We need the upper piece of a hand-swapped turntable spacer, 75 mm across and 8 mm high. Below it is a ring with a 44 mm bore and M3 threads at radius 29 (90°, 210°, 330°). On its top, z = 0, other pieces are set down. They are located by two 4 mm pins at radius 29 (120°, 240°) and drawn down by three 6 × 3 mm magnets at radius 32 (60°, 180°, 300°). A push button, 13.5 mm wide and reaching down to z −4.9, slides 2 mm inwards along y from its rest, where its inner end is at y −10. A 3 mm spring behind it bears at y −4.5. A keeper plate, 28 × 7 × 1.52 mm with round ends, crosses it at y −17.5 on two M2 screws at x ±10.5. The set-down piece's stud reaches z −6.55 at y −27, where it is 4.7 mm thick below z −5. Yearly: 600.

The outside and the spigot must share one axis, so the piece is turned from 6061 bar, and everything on its top is then milled from one side. The spigot is 43.96 mm across and 1.5 mm long and centres the piece in the ring below. Three countersunk M3 holes keep the screw heads out of the seating face.

The button runs in a slot 13.7 mm wide and 5 mm deep that ends at y −8, exactly its 2 mm of travel. Behind it a 6.6 mm wide pocket backs the spring at y −4.5. The keeper sinks 1.62 mm, so it stays 0.1 mm below the face.

At y −27 a 5.5 mm hole goes 2 mm into the slot's floor, which clears the stud's tip by 0.45 mm and leaves 1 mm of metal. The pins press into 3.98 mm holes that go right through. Magnet pockets are 3.25 mm deep, for a bed of adhesive. From y −33 outwards the slot is open right through.

The part in CadQuery (millimetres):

```python
"""Spacer ring."""

import math
import cadquery as cq

PITCH = {2: 0.4, 2.5: 0.45, 3: 0.5, 4: 0.7, 5: 0.8, 8: 1.25}  # ISO metric coarse
CLEARANCE = {2: 2.4, 2.5: 2.9, 3: 3.4, 4: 4.5, 5: 5.5}  # ISO 273 medium
SUNK_HEAD = 2.24  # ISO 10642: the head's diameter over the thread's
LEAD_IN = 0.4
EDGE_BREAK = 0.3
PILOT_PLAY = 0.02  # comes off the spigot
DOWEL_TIGHT = 3.98
CUTTER_S = 1.7
SHEET = 1.52
COVER_PLAY = 0.15
TRIPLE = [90, 210, 330]
STACK_D, STACK_CHAMFER = 75, 0.4
SPACER_RING_T = 8
SKIRT_D, SKIRT_H = 44, 1.5  # the bore of the ring below, and the spigot's length
FACE_R, MAGNET_R = 29, 32  # dowels and spacer screws; magnets
MAGNET_ANGLES, FACE_DOWEL_ANGLES = [60, 180, 300], [120, 240]
MAGNET_D, MAGNET_H, MAGNET_PLAY = 6, 3, 0.1  # all north up; about 9 N a pair
MAGNET_SINK = 0.05  # below the seating face: while its epoxy cures, each magnet clings to a shim on a steel plate that lies on this face
MAGNET_BED = 0.2  # epoxy under the magnet, which takes up the scatter of its height and of the pocket
MAGNET_POCKET = MAGNET_SINK + MAGNET_H + MAGNET_BED
BUTTON_W, BUTTON_PLAY, BUTTON_TRAVEL = 13.5, 0.1, 2
SLOT_W, SLOT_DEPTH = BUTTON_W + 2 * BUTTON_PLAY, 5
RIM_GAP_Y = -33  # the spacer ring is open under the button from here out
BUTTON_END = -10
SLOT_END = BUTTON_END + BUTTON_TRAVEL
STUD_Y = -27
STUD_ROOM_D, STUD_ROOM = 5.5, 2  # for its tip, in the slot's floor
KEEPER_Y, KEEPER_W, KEEPER_L, KEEPER_SCREW = -17.5, 7, 28, 10.5
KEEPER_SEAT, KEEPER_THREAD = SHEET + 0.1, 5.5
SPRING_SEAT_Y = -4.5
SPRING_POCKET_W = 6.6


def polar(radius, angles):
    return [(radius * math.cos(math.radians(a)), radius * math.sin(math.radians(a))) for a in angles]


def pocket(width, y0, y1, depth):
    """A pocket's room below z = 0, between these ends, with round corners."""
    return (
        cq.Workplane("XY")
        .center(0, (y0 + y1) / 2)
        .rect(width, y1 - y0)
        .extrude(-depth)
        .edges("|Z")
        .fillet(CUTTER_S)
    )


MAGNETS, FACE_DOWELS, SPACER_SCREWS = polar(MAGNET_R, MAGNET_ANGLES), polar(FACE_R, FACE_DOWEL_ANGLES), polar(FACE_R, TRIPLE)
KEEPER_SCREWS = [(-KEEPER_SCREW, KEEPER_Y), (KEEPER_SCREW, KEEPER_Y)]


def open_slot(end, depth):
    """The button's width, from y = end out through the rim."""
    return pocket(SLOT_W, -STACK_D / 2 - 6, end, depth)


# The disc and its spigot
ring = (
    cq.Workplane("XY")
    .circle(STACK_D / 2)
    .extrude(-SPACER_RING_T)
    .edges("%CIRCLE")
    .chamfer(STACK_CHAMFER)
    .faces("<Z")
    .workplane()
    .circle((SKIRT_D - 2 * PILOT_PLAY) / 2)
    .extrude(SKIRT_H)
    .faces("<Z")
    .edges()
    .chamfer(LEAD_IN)
)

# The top: the latch's slot, three magnets and two dowels
ring = (
    ring.cut(open_slot(SLOT_END, SLOT_DEPTH))
    .cut(pocket(SPRING_POCKET_W, SLOT_END - 4, SPRING_SEAT_Y, SLOT_DEPTH))
    .copyWorkplane(cq.Workplane("XY"))
    .pushPoints([(0, KEEPER_Y)])
    .slot2D(KEEPER_L + 2 * COVER_PLAY, KEEPER_W + 2 * COVER_PLAY)
    .cutBlind(-KEEPER_SEAT)
    .pushPoints([(0, STUD_Y)])
    .hole(STUD_ROOM_D, SLOT_DEPTH + STUD_ROOM)
    # blind M2 threads, drilled three pitches deeper
    .pushPoints(KEEPER_SCREWS)
    .hole(2, KEEPER_SEAT + KEEPER_THREAD)
    .pushPoints(KEEPER_SCREWS)
    .hole(2 - PITCH[2], KEEPER_SEAT + KEEPER_THREAD + 3 * PITCH[2])
    .pushPoints(MAGNETS)
    .hole(MAGNET_D + MAGNET_PLAY, MAGNET_POCKET)
    .pushPoints(FACE_DOWELS)
    .cskHole(DOWEL_TIGHT, DOWEL_TIGHT + 2 * EDGE_BREAK, 90, SPACER_RING_T)
)

# The gap in the rim, and the spacer screws
ring = (
    ring.cut(open_slot(RIM_GAP_Y, SPACER_RING_T))
    .pushPoints(SPACER_SCREWS)
    .cskHole(CLEARANCE[3], SUNK_HEAD * 3, 90, SPACER_RING_T)
)

result = ring
```
